Job: the thumb button that switches a toy transmitter on and off. It rides on a bought push switch that locks down at one press and springs up at the next, with 1.5 mm of travel and about 2 N.

Heights from the circuit board: the switch body ends at 6 mm, and its plunger, 3 x 2 mm in section, ends at 11 mm when up. The housing's face is between 10.3 and 12.7 mm, with a round hole 9.9 mm across over the plunger's axis.

The button should show by its height whether the set is on, never vanish below the face, and be known by touch. It is fitted before the face and must not pull out. We need 200,000 a year.

Height tells the state: the top stands 2 mm above the face when off and 0.5 mm when on. The plunger's height in such switches commonly varies by 0.2 mm either way, so with a top 0.4 mm lower, only 0.1 mm above the face when on, some buttons would sink in. The transmitter's lid folds back over the button, so the top's edge has a 0.9 mm bevel, which clears the lid by nearly 0.4 mm; a 0.5 mm bevel would leave 0.1 mm, less than the plunger's spread. The button is 9.2 mm across and has 0.35 mm of room all round.

Two ears, 11.6 mm over their ends, reach under the face and stop it from being pulled out. They lie 0.5 mm below it, so the switch can rise fully.

I mould it in ABS as a cup with 1.1 mm walls and a 1.4 mm top; a solid button would sink on its visible face. In the middle hangs a rectangular socket, which fits the plunger only lengthwise and takes in 2.9 mm of it. Four crush ribs hold it. Its lower end still clears the switch body by 0.6 mm when pressed.

The socket and its crush ribs run right up to the top, with walls of 0.7 to 0.8 mm, and a 0.8 mm web across the socket stops the plunger. With only a 1.5 mm hole cored above the plunger, 1.5 to 2 mm of plastic would lie behind the 1.4 mm top, which would sink there.

An open ring with a bar, sunk 0.25 mm in the top, marks it for eye and thumb. The gate sits at an ear, out of sight.

The part in FreeCAD (millimetres):

```python
"""Power button. The z axis is the plunger's; the top of the circuit board lies at z = 13.5."""

import math
import FreeCAD as App
import Part
from FreeCAD import Vector

PLAY = 0.1
BITE = 0.1
RIB_R = 0.2
RIB_L = 1.5
WALL = 2
EYE_Z = 25.8
POWER_D = 9.2
POWER_TOP = 28.2
POWER_STEM = (3, 2)
POWER_STEM_TOP = 24.5
POWER_WEB = 0.8
FLANGE_GAP = 0.5


def peg(d, z0, z1, draft=1):
    """A round boss or core pin, d across at z0, that narrows toward z1."""
    height = abs(z1 - z0)
    return Part.makeCone(d / 2, d / 2 - height * math.tan(math.radians(draft)), height, Vector(0, 0, z0), Vector(0, 0, z1 - z0))


def outline(w, l, r, z):
    """A wire round a w by l rectangle at height z, with corners of radius r."""
    x, y = w / 2, l / 2
    if not r:
        return Part.makePolygon([Vector(-x, -y, z), Vector(x, -y, z), Vector(x, y, z), Vector(-x, y, z), Vector(-x, -y, z)])
    k = r * (1 - math.sqrt(0.5))
    edges = [
        Part.LineSegment(Vector(r - x, -y, z), Vector(x - r, -y, z)),
        Part.Arc(Vector(x - r, -y, z), Vector(x - k, k - y, z), Vector(x, r - y, z)),
        Part.LineSegment(Vector(x, r - y, z), Vector(x, y - r, z)),
        Part.Arc(Vector(x, y - r, z), Vector(x - k, y - k, z), Vector(x - r, y, z)),
        Part.LineSegment(Vector(x - r, y, z), Vector(r - x, y, z)),
        Part.Arc(Vector(r - x, y, z), Vector(k - x, y - k, z), Vector(-x, y - r, z)),
        Part.LineSegment(Vector(-x, y - r, z), Vector(-x, r - y, z)),
        Part.Arc(Vector(-x, r - y, z), Vector(k - x, k - y, z), Vector(r - x, -y, z)),
    ]
    return Part.Wire([e.toShape() for e in edges])


def block(w, l, z0, z1, r=0, draft=1):
    """A rib, pad or pocket, w by l at z0, that narrows toward z1."""
    inset = abs(z1 - z0) * math.tan(math.radians(draft))
    end = outline(w - 2 * inset, l - 2 * inset, r - inset if r else 0, z1)
    return Part.makeLoft([outline(w, l, r, z0), end], True, True)


def turned(*points):
    """A solid of revolution about z through points (r, z)."""
    profile = Part.Face(Part.makePolygon([Vector(r, 0, z) for r, z in points + points[:1]]))
    return profile.revolve(Vector(0, 0, 0), Vector(0, 0, 1), 360)


def crush_ribs(across_seat, mouth, floor, angles, bite=BITE):
    """Ribs along a seat's wall, from a lead-in at mouth to the seat's floor. They yield, so the hub round them doesn't."""
    rib = turned((0, mouth), (RIB_R / 8, mouth), (RIB_R, mouth + math.copysign(0.4, floor - mouth)), (RIB_R, floor), (0, floor))
    rib.translate(Vector(across_seat / 2 - bite + RIB_R, 0, 0))
    return [rib.rotated(Vector(0, 0, 0), Vector(0, 0, 1), angle) for angle in angles]


POWER_FOOT = EYE_Z - WALL - FLANGE_GAP - 1.1

foot = POWER_FOOT
button = turned((0, POWER_TOP), (POWER_D / 2 - 1, POWER_TOP), (POWER_D / 2 - 0.06, POWER_TOP - 0.9), (POWER_D / 2, foot), (0, foot))  # the bevel clears the open lid
button = button.fuse(block(POWER_D + 2.4, 3, foot, foot + 1.1, 0.5)).removeSplitter()  # ears under the face
button = button.cut(peg(POWER_D - 2.2, foot, POWER_TOP - 1.4))
button = button.fuse(block(POWER_STEM[0] + 1.7, POWER_STEM[1] + 1.7, POWER_TOP - 1.3, foot - 0.6, 0.8)).removeSplitter()  # socket, cored right up to the top
button = button.cut(block(POWER_STEM[0] + PLAY + 0.05, POWER_STEM[1] + PLAY + 0.05, foot - 0.6, POWER_TOP - 1.4, draft=0.5))
button = button.fuse(block(POWER_WEB, POWER_STEM[1] + 0.5, POWER_TOP - 1.3, POWER_STEM_TOP)).removeSplitter()  # web that stops the plunger
for side, angles in zip(POWER_STEM, ((0, 180), (90, 270))):
    button = button.fuse(crush_ribs(side, POWER_STEM_TOP - RIB_L - 0.4, POWER_TOP - 1.3, angles)).removeSplitter()  # up to the top, so the core can be drawn
button = button.cut(block(POWER_STEM[0] + 0.5, POWER_STEM[1] + 0.5, foot - 0.6, foot - 0.25, draft=45))

# open ring and bar, felt by the thumb
z = POWER_TOP - 0.25
ring = Part.makeCylinder(2.6, 1, Vector(0, 0, z)).cut(Part.makeCylinder(1.9, 1, Vector(0, 0, z)))
ring = ring.cut(Part.makeBox(2.2, 3, 1, Vector(-1.1, 0.5, z)))
bar = Part.makeBox(0.7, 2.6, 1, Vector(-0.35, 0.7, z))
button = button.cut(ring).cut(bar)

result = button
Part.show(result)
```
